A leg prosthesis has a hinged overload release under its implant clamp. This plate closes the release's right side and ties its front wall to its housing. Coordinates are x forward from the implant's axis and z up from the housing's underside; y is the distance from the middle plane.

- Lies on faces at y = 23; neighbouring surfaces are flush at y = 26.
- M3 threads: in the housing at (-34.5, -5.5), in the wall at (33, -6) and (27.5, -38).
- The wall's front is at x = 38.5 down to z = -20, then slants back to x = 31.5 at its foot, z = -43.5. The housing's rear slopes from x = -39 at z = 0 to x = -43.5 at z = -11.5.
- A 6 mm hinge pin at (-39, -17) ends at y = 26.
- A disc of 62 mm diameter turns on the implant's axis, down to z = -3.7.
- A 50 mm square block hangs below, its top at z = -26, from x = -28 to 22. It swings down and back about the pin.
- A cam pushes the wall forward with 790 N at z = -16.5; a left plate shares this.
- Nothing may catch clothing. 1,000 a year.

Each plate carries about 400 N as a tie, so 3 mm of 7075 is ample; the flush faces set that thickness. It is milled because one side isn't flat.

The disc stands 5 mm out beyond the plate's face. I cut the middle of the top edge back to z = -3.9, which leaves 0.2 mm under the disc. Just below, the plate swells out by the same 5 mm and fades to nothing by z = -25, so the disc's rim doesn't stand out. The swell's top edge is an arc of the disc's own radius, 31 mm. A softer wave that met the disc only in the middle would leave 0.9 mm of the rim overhanging about 10 mm to either side, which can catch cloth.

The lower edge stops at z = -25.5, half a millimetre above the swinging block. Only a narrow leg runs on down in front of the block, to reach the wall's lowest screw. That screw keeps the wall's foot from being pushed forward.

The three M3 holes are countersunk for a smooth outside. The pin's hole is reamed to 6.05 mm.

CAD program (build123d, mm):

```python
"""Right side plate, which lies at negative y. It swells just below the disc, whose bulge it carries on."""

import math
from typing import NamedTuple
from build123d import *

LEFT = (0, 1, 0)
SIDES = (-1, 1)
PITCH = {1.6: 0.35, 2: 0.4, 2.5: 0.45, 3: 0.5, 4: 0.7, 5: 0.8, 6: 1, 8: 1.25}  # ISO 261 coarse
SINK = 2.24  # ISO 10642 head, in diameters
DRILL_POINT = 140


class Arc(NamedTuple):
    """Between two points of an outline: that side is an arc, which turns left if its radius is positive."""

    radius: float


class Bore(NamedTuple):
    """A hole. kind: drill, flat (flat-bottomed), ream, bore (flat-bottomed and bored to size), tap or sink (a chamfer only). sink: its mouth's chamfer, across."""

    kind: str
    at: tuple
    along: tuple
    d: float
    depth: float
    sink: float = 0
    through: bool = False
    fine: float = 0

    @property
    def pitch(self):
        return self.fine or PITCH[self.d]

    @property
    def drill(self):
        return round(20 * (self.d - (self.pitch if self.kind == "tap" else {"ream": 0.2, "bore": 0.5}.get(self.kind, 0)))) / 20

    @property
    def drill_depth(self):
        return self.depth + (0 if self.through else 2.5 * self.pitch if self.kind == "tap" else 0.8 * (self.kind == "ream"))


def sin(angle):
    return math.sin(math.radians(angle))


def tan(angle):
    return math.tan(math.radians(angle))


FLANGE_D = 66
HOUSING_HEIGHT, CONNECTOR_HALF, BULGE_R, PLATE_T = 14, 26, 31, 3
INNER_HALF = CONNECTOR_HALF - PLATE_T
DISC_ROOM = -3.9
REAR_TOP, REAR_SLOPE = -33.5, 21.5
WALL_FRONT = 38.5
WALL_KNEE = -20
WALL_FOOT = (31.5, -43.5)
HINGE, HINGE_D = (-39, -17), 6
PLATE_SCREWS = [(-34.5, -5.5), (33, -6), (27.5, -38)]
PLATE_EDGE = -25.5
SWELL_HALF, SWELL = math.sqrt(BULGE_R**2 - (CONNECTOR_HALF - 0.3) ** 2), [(DISC_ROOM, 5), (-9, 4.5), (-14, 3), (-19, 1.2), (-22.5, 0.3), (-25, -0.1)]  # z, height


def outline(points, plane=Plane.XY):
    """A face through points (x, y) or (x, y, corner radius), with arcs where an Arc stands between two."""
    corners = [p for p in points if not isinstance(p, Arc)]
    bends = {corners.index(points[k - 1]): p.radius for k, p in enumerate(points) if isinstance(p, Arc)}
    spots, ends, edges = [Vector(p[0], p[1]) for p in corners], [], []
    for k, (corner, here) in enumerate(zip(corners, spots)):
        if len(corner) < 3:
            ends.append((here, here))
            continue
        a, b = (spots[k - 1] - here).normalized(), (spots[(k + 1) % len(spots)] - here).normalized()
        half = a.get_angle(b) / 2
        ends.append((here + a * corner[2] / tan(half), here + b * corner[2] / tan(half)))
        edges.append(Edge.make_three_point_arc(ends[k][0], here + (a + b).normalized() * corner[2] * (1 / sin(half) - 1), ends[k][1]))
    for k in range(len(spots)):
        a, b = ends[k][1], ends[(k + 1) % len(spots)][0]
        if k in bends:
            way, rise = (b - a).normalized(), abs(bends[k]) - math.sqrt(max(bends[k] ** 2 - (b - a).length ** 2 / 4, 0))
            edges.append(Edge.make_three_point_arc(a, (a + b) / 2 + Vector(way.Y, -way.X) * math.copysign(rise, bends[k]), b))
        elif (b - a).length > 1e-6:
            edges.append(Edge.make_line(a, b))
    return plane * Face(Wire.combine(edges)[0])


def across(points, y0, y1, mode=Mode.ADD):
    """Extrudes a side view (x, z) from y0 to y1."""
    extrude(outline(points, Plane.XZ.offset(-y0)), y1 - y0, dir=LEFT, mode=mode)


def aim(at, way):
    """The place at a point whose z points that way."""
    return Plane(at, z_dir=way).location


def drill(holes):
    for hole in holes:
        r, core, chamfer_depth = hole.d / 2, hole.drill / 2, max(hole.sink - hole.d, 0) / 2
        points = [(0, 0), *([(hole.sink / 2, 0)] if hole.sink else []), (r, chamfer_depth), (r, hole.depth)]
        if hole.through or hole.kind in ("flat", "bore", "sink"):
            points += [(0, hole.depth)]
        else:
            points += [(core, hole.depth), (core, hole.drill_depth)] * (core < r) + [(0, hole.drill_depth + core / tan(DRILL_POINT / 2))]
        add(Solid.revolve(outline(points, Plane.XZ), 360, Axis.Z).moved(aim(hole.at, hole.along)), mode=Mode.SUBTRACT)


def rear_x(z):
    return REAR_TOP - (HOUSING_HEIGHT - z) * tan(REAR_SLOPE)


def side_plate_holes(side):
    return [*[Bore("drill", (x, CONNECTOR_HALF * side, z), (0, -side, 0), 3.4, PLATE_T, 3 * SINK, True) for x, z in PLATE_SCREWS],
            Bore("ream", (HINGE[0], CONNECTOR_HALF * side, HINGE[1]), (0, -side, 0), HINGE_D + 0.05, PLATE_T, HINGE_D + 0.8, True)]


def wave(z, height):
    """A section of the swell, whose outside is an arc; the top one has the disc's radius."""
    a, b = (Vector(SWELL_HALF * s, 0.3 - CONNECTOR_HALF, z) for s in SIDES)
    return Wire([Edge.make_three_point_arc(a, Vector(0, -CONNECTOR_HALF - height, z), b), *Wire.make_polygon([b, b + LEFT, a + LEFT, a], close=False).edges()])

with BuildPart() as plate:
    across([(WALL_FRONT, 0), (rear_x(0), 0), (rear_x(-21), -21, 5.5), (-28.5, PLATE_EDGE, 10), (24, PLATE_EDGE, 5), (22, WALL_FOOT[1], 4), (*WALL_FOOT, 4), (WALL_FRONT, WALL_KNEE, 4)],
           -CONNECTOR_HALF, -INNER_HALF)
    add(Solid.make_loft([wave(*row) for row in SWELL]))
    with BuildSketch(Plane.XY.offset(DISC_ROOM)):
        Circle(BULGE_R + 0.3)
        Rectangle(36, 2 * FLANGE_D)
    extrude(amount=-DISC_ROOM, mode=Mode.SUBTRACT)
    drill(side_plate_holes(-1))

result = plate.part
```
